This plate closes the motor end of a vane vacuum pump's iron cylinder and carries the rotor there; 3,000 a year, one per pump. Origin: rotor axis on the inner face; x points into the cylinder, z up, axes right-handed; (y, z) in mm.
- Cylinder: 70 bore centred at (3.2, −3.2), outside radius 45; 2 mm cord O-ring.
- M6 × 25 screws at (27.2, −44.7), (−33.6, 27.7). M6 tie screws at (3.2, 45.9), (48.3, −19.6), (−42, −19.6), inside posts with 10 × 2.5 pilots.
- The plate is shifted at assembly to set a 0.04 gap, then pinned by 5 mm dowels at (42.2, 21.2), (−4.8, −48.5).
- Rotor 61; slot roots 11 to 15 from the axis. Journal 20; needle bearing 20 × 26 × 12, starting 1 from the face, 340 N; shaft seal 20 × 30 × 7 outside it.
- Oil fitting M8 × 1 at (8, −29.9), seated at x −12.5. Meter roughly 0.3 l/min to bearing and slot roots.
- Oil at 80 °C, 1 bar across the plate.

The rotor's end runs on this face, so I choose cast iron, which matches the cylinder's expansion and grinds flat. It is sand cast, 14 mm thick, with 15 mm lugs at the screws.

The hub's length adds up from what it holds: 1 mm, the 12 mm bearing, 0.5 mm and a 7.5 mm seal bore make 21 mm. The bearing seat is 25.97 mm for a press fit. Screw holes of 6.6 mm let the plate shift while the gap is set.

Oil enters at the M8 thread and passes a 0.8 mm jet at 28.5 mm radius, where the 61 mm rotor covers it. A groove 2 mm wide and 0.8 mm deep leads inwards to a recess 36 mm across and 2 mm deep. The recess reaches the slot roots and the bearing together, so one jet feeds both.

The jet's size sets the flow. At 1 bar, oil of 850 kg/m³ reaches 15.3 m/s, and with a flow coefficient of 0.65 the jet's 0.50 mm² pass 0.30 l/min, as wanted. A 1.2 mm jet would pass 0.68 l/min, over twice as much.

The O-ring groove is 1.5 mm deep and squeezes the 2 mm cord by 25%.

The part in CadQuery (millimetres):

```python
"""Drive plate. Its jet meters the oil into the groove, which leads to the bearing and the slot roots."""

import cadquery as cq
from math import acos, atan2, cos, degrees, hypot, radians, sin, tan


def polar(radius, angle, centre=(0, 0)):
    """(y, z) at an angle from the top, counted the way the rotor turns."""
    return centre[0] + radius * sin(radians(angle)), centre[1] + radius * cos(radians(angle))


DRAFT, STOCK = 1.5, 2
GROOVE_W = 3
GROOVE_H = 1.5
LEAD_IN, LEAD_ANGLE = 1.2, 30
CLEAR_M6 = 6.6
UNION_TAP = (8, 1, 7.5)
BORE = 70
ROTOR_D = 61
SEAL_GAP = 0.04
SEAL_LINE = -45
CENTRE = polar((BORE - ROTOR_D) / 2 - SEAL_GAP, SEAL_LINE + 180)
BEARING_D = 26
SEAL_D = 30
SEAL_W = 7
BEARING_SEAT = BEARING_D - 0.03
BODY_R = 45
LUG_R = 9
EAR_R = 6
DOWEL_D = 5
TIES = [polar(*place, CENTRE) for place in ((49, 0), (48, 110), (48, 250))]  # the top screw's head clears the motor's spigot
PLATE_SCREWS = [polar(48, angle, CENTRE) for angle in (150, 310)]  # the drive plate's own
DOWELS = [polar(46, angle, CENTRE) for angle in (58, 190)]
PLATE_T = 14
LUG_T = 15
HUB_D = 40
DRIVE_HUB = 21
PLATE_RING, OILWAY_W, OILWAY_H = 75, 2, 0.8
OIL_ANGLE = 165
OIL_PORT, FEED_JET_AT = [polar(radius, OIL_ANGLE) for radius in (31, 28.5)]  # the rotor's face covers the jet
OIL_SEAT = 12.5
OIL_SPOT = 17
FEED_JET = 0.8  # passes 0.3 l/min at 1 bar
JET_L = 4
VENT_D, VENT_DEPTH = 36, 2  # joins the slot roots and the bearings
EDGE_R = 3
POST_D = 17
PILOT_D = 10
PILOT_SEAT = 2.7
LUGS = TIES + PLATE_SCREWS


def towards(start, end, distance):
    """The point at a distance from start on the way to end."""
    return start + (end - start).normalized() * distance


def outline(x, inset):
    """The body with its lugs and ears, its corners rounded, drawn in by the draft."""
    centre = cq.Vector(*CENTRE)
    ears = sorted(
        (degrees(atan2(y - CENTRE[0], z - CENTRE[1])), hypot(y - CENTRE[0], z - CENTRE[1]), r)
        for points, r in ((LUGS, LUG_R), (DOWELS, EAR_R))
        for y, z in points
    )
    arcs = []
    for angle, reach, r in ears:
        ear = cq.Vector(*polar(reach, angle, CENTRE))
        to_round = BODY_R + EDGE_R
        spread = degrees(acos((reach**2 + to_round**2 - (r + EDGE_R) ** 2) / (2 * reach * to_round)))
        sides = []
        for way in (-1, 1):
            corner = cq.Vector(*polar(to_round, angle + way * spread, CENTRE))
            on_body = towards(centre, corner, BODY_R - inset)
            on_ear = towards(ear, corner, r - inset)
            middle = towards(corner, (on_body + on_ear) * 0.5, EDGE_R + inset)
            sides.append((on_body, middle, on_ear))
        arcs.append((sides[0], towards(centre, ear, reach + r - inset), sides[1]))

    last = arcs[-1][2][0]
    wire = cq.Workplane("YZ", origin=(x, 0, 0)).moveTo(last.x, last.y)
    for (body_1, round_1, ear_1), tip, (body_2, round_2, ear_2) in arcs:
        wire = (
            wire.threePointArc(towards(centre, (last + body_1) * 0.5, BODY_R - inset), body_1)
            .threePointArc(round_1, ear_1)
            .threePointArc(tip, ear_2)
            .threePointArc(round_2, body_2)
        )
        last = body_2
    return wire.close().val()


def cone(point, way, d, height, taper):
    """A round boss that stands on the point and narrows along x, forwards or backwards."""
    return cq.Solid.makeCone(
        d / 2, d / 2 - height * tan(radians(taper)), height, cq.Vector(*point), cq.Vector(way, 0, 0)
    )


def bore(points, x, d, depth):
    """Flat-bottomed holes from x, along x by a signed depth."""
    return cq.Workplane("YZ", origin=(x, 0, 0)).pushPoints(points).circle(d / 2).extrude(depth)


def lead_in(x, way, d, depth=LEAD_IN):
    """A cone at the mouth of a bore."""
    return cone((x, 0, 0), way, d + 2 * depth * tan(radians(LEAD_ANGLE)), depth + 1, LEAD_ANGLE)


# the casting, its working face at x = 0
slope = tan(radians(DRAFT))
block = cq.Solid.makeLoft([outline(0, STOCK * slope), outline(-PLATE_T, (PLATE_T + STOCK) * slope)], True)
plate = (
    cq.Workplane(obj=block)
    .union(cone((-PLATE_T, 0, 0), -1, HUB_D, DRIVE_HUB - PLATE_T, 3))
    .edges(cq.selectors.NearestToPointSelector((-PLATE_T, 0, 0)))
    .fillet(EDGE_R)
)
for at in LUGS:
    plate = plate.union(cone((-PLATE_T, *at), -1, POST_D, LUG_T - PLATE_T, 5))

# screws, dowels and the working face
ring_groove = (
    cq.Workplane("YZ")
    .center(*CENTRE)
    .circle(PLATE_RING / 2 + GROOVE_W)
    .circle(PLATE_RING / 2)
    .extrude(-GROOVE_H)
)
oil_groove = (
    cq.Workplane("YZ")
    .center(FEED_JET_AT[0] / 2, FEED_JET_AT[1] / 2)
    .slot2D(hypot(*FEED_JET_AT) + OILWAY_W, OILWAY_W, 90 - OIL_ANGLE)
    .extrude(-OILWAY_H)
)
plate = (
    plate.cut(bore(LUGS, 0, CLEAR_M6, -LUG_T))
    .cut(bore(DOWELS, 0, DOWEL_D, -LUG_T))
    .cut(ring_groove)
    .cut(bore([(0, 0)], 0, VENT_D, -VENT_DEPTH))
    .cut(lead_in(-VENT_DEPTH, -1, BEARING_SEAT))
    .cut(oil_groove)
)

# oil port and its jet
tap_d, pitch, tap_depth = UNION_TAP
drill_d, drill_depth = tap_d - pitch, tap_depth + 2 * pitch
drill_point = cq.Solid.makeCone(
    drill_d / 2,
    0,
    drill_d / 2 / tan(radians(70)),
    cq.Vector(-OIL_SEAT + drill_depth, *OIL_PORT),
    cq.Vector(1, 0, 0),
)
plate = (
    plate.cut(bore([OIL_PORT], -OIL_SEAT, OIL_SPOT, -5))
    .cut(bore([OIL_PORT], -OIL_SEAT, tap_d, tap_depth))
    .cut(bore([OIL_PORT], -OIL_SEAT, drill_d, drill_depth).union(drill_point))
    .cut(bore([FEED_JET_AT], 0, FEED_JET, -JET_L))
)

# bearing, seal and pilots
plate = (
    plate.cut(bore([(0, 0)], 0, BEARING_SEAT, -DRIVE_HUB))
    .cut(bore([(0, 0)], -DRIVE_HUB, SEAL_D, SEAL_W + 0.5))
    .cut(lead_in(-DRIVE_HUB, 1, SEAL_D))
    .cut(bore(TIES, -LUG_T, PILOT_D, PILOT_SEAT))
)

result = plate
```
